- Pressure box round a saxophone mouthpiece in a robot's head. Air at up to 15 kPa must leave only through the reed or a relief valve in the door.
- Datum: the mouthpiece axis and the box's front face.
- Front flange at 0 and rear door at 92 mm, each with four M5 screws: 34 mm left and right, 17 mm below and 71 mm above the axis. Each is sealed by 2 mm rubber sheet.
- Inside, drawn out rearward with the door: a mechanism 63 mm wide, from 15.5 mm below to 65 mm above the axis.
- Support plate: 24 mm below the axis, with M4 screws from below 34 mm left and right, at 28 and 70 mm.
- Air inlet: M14 × 1.5 from below, at 68 mm.
- The saxophone hangs from the front flange. A visitor's push brings about 75 N m of pitching moment into the box.
- Production: six a year.

The box is a frame, open at both ends and milled from one block of aluminium 6061. It has no joints to leak except the air inlet and the two ends.

The bore is 66 × 86 mm, which passes the mechanism with 0.5 mm to spare below and 1.5 mm at the sides. Walls are 8 mm. Pressure hardly loads them: 15 kPa on an 86 mm span gives about 1 MPa. The seals and threads need the thickness. At each end a rebate 4 mm wide and 1.6 mm deep takes the rubber, and the outer 4 mm stay as a metal face. Flange and door seat on metal, and the rubber is squeezed by a fifth.

The bore's corners are rounded by 22 mm below and 16 mm above. This leaves solid corners for the M5 and M4 threads, which are all blind, so no screw opens a leak. The pitching moment pulls the upper front screws with about 400 N each, which threads 12 mm deep hold easily.

The model, in CadQuery:

```python
"""Chamber. A frame that is open at both ends. The mouthpiece lies in it, with its tip 2 mm inside the hollow door, so the air's only ways out are past the reed and through the door's relief valve.

The origin is on the mouthpiece axis, 40 mm ahead of the box's front face; x points rearward and z up."""

import cadquery as cq

LEFT, RIGHT = -1, 1
SIDES = (LEFT, RIGHT)
PITCH = {2: 0.4, 3: 0.5, 4: 0.7, 5: 0.8, 6: 1, 8: 1.25, 10: 1.5, 12: 1.75, 15: 1.5}
CHAMBER_X, CHAMBER_Y, CHAMBER_Z, CHAMBER_WALL, CHAMBER_ROUNDS = (40, 132), 41, (-24, 78), 8, (22, 16)
GASKET_SEAT = 1.6
GASKET_W = 4
CORNER_SCREW = 7
CHAMBER_SCREWS = (68, 110)
INLET_X = 108


def tapped(size, places, depth):
    """A thread; in a blind hole the tap drill goes three pitches further."""
    pitch = PITCH[size]
    way = 1 if depth > 0 else -1
    thread = places.circle(size / 2).extrude(depth)
    drill = places.circle(round(size - pitch, 1) / 2).extrude(depth + way * 3 * pitch)
    return thread.union(drill)


CORNERS = [(s * (CHAMBER_Y - CORNER_SCREW), z) for s in SIDES for z in (CHAMBER_Z[0] + CORNER_SCREW, CHAMBER_Z[1] - CORNER_SCREW)]
CHAMBER_AT = [(x, s * (CHAMBER_Y - CORNER_SCREW)) for s in SIDES for x in CHAMBER_SCREWS]


def chamber_block(start, end, inset, low_round, top_round):
    """A block along x, inset from the chamber's outside, with rounded long edges."""
    low, top = CHAMBER_Z
    return (
        cq.Workplane("YZ", origin=(start, 0, (low + top) / 2))
        .rect(2 * (CHAMBER_Y - inset), top - low - 2 * inset)
        .extrude(end - start)
        .edges("|X").edges("<Z").fillet(low_round)
        .edges("|X").edges(">Z").fillet(top_round)
    )


def chamber_bore(start, end, more=0):
    return chamber_block(start, end, CHAMBER_WALL - more, CHAMBER_ROUNDS[0] + more, CHAMBER_ROUNDS[1] + more)


a, b = CHAMBER_X
front = cq.Workplane("YZ", origin=(a, 0, 0))
rear = cq.Workplane("YZ", origin=(b, 0, 0))
bottom = cq.Workplane("XY", origin=(0, 0, CHAMBER_Z[0]))

result = (
    chamber_block(a, b, 0, CORNER_SCREW, CORNER_SCREW)
    .cut(chamber_bore(a, b))
    .cut(chamber_bore(a, a + GASKET_SEAT, GASKET_W))
    .cut(chamber_bore(b - GASKET_SEAT, b, GASKET_W))
    .cut(tapped(5, front.pushPoints(CORNERS), 12))
    .cut(tapped(5, rear.pushPoints(CORNERS), -13))
    .cut(tapped(4, bottom.pushPoints(CHAMBER_AT), 10))
    .cut(bottom.center(INLET_X, 0).circle(14 / 2).extrude(CHAMBER_WALL + 1))
)
```
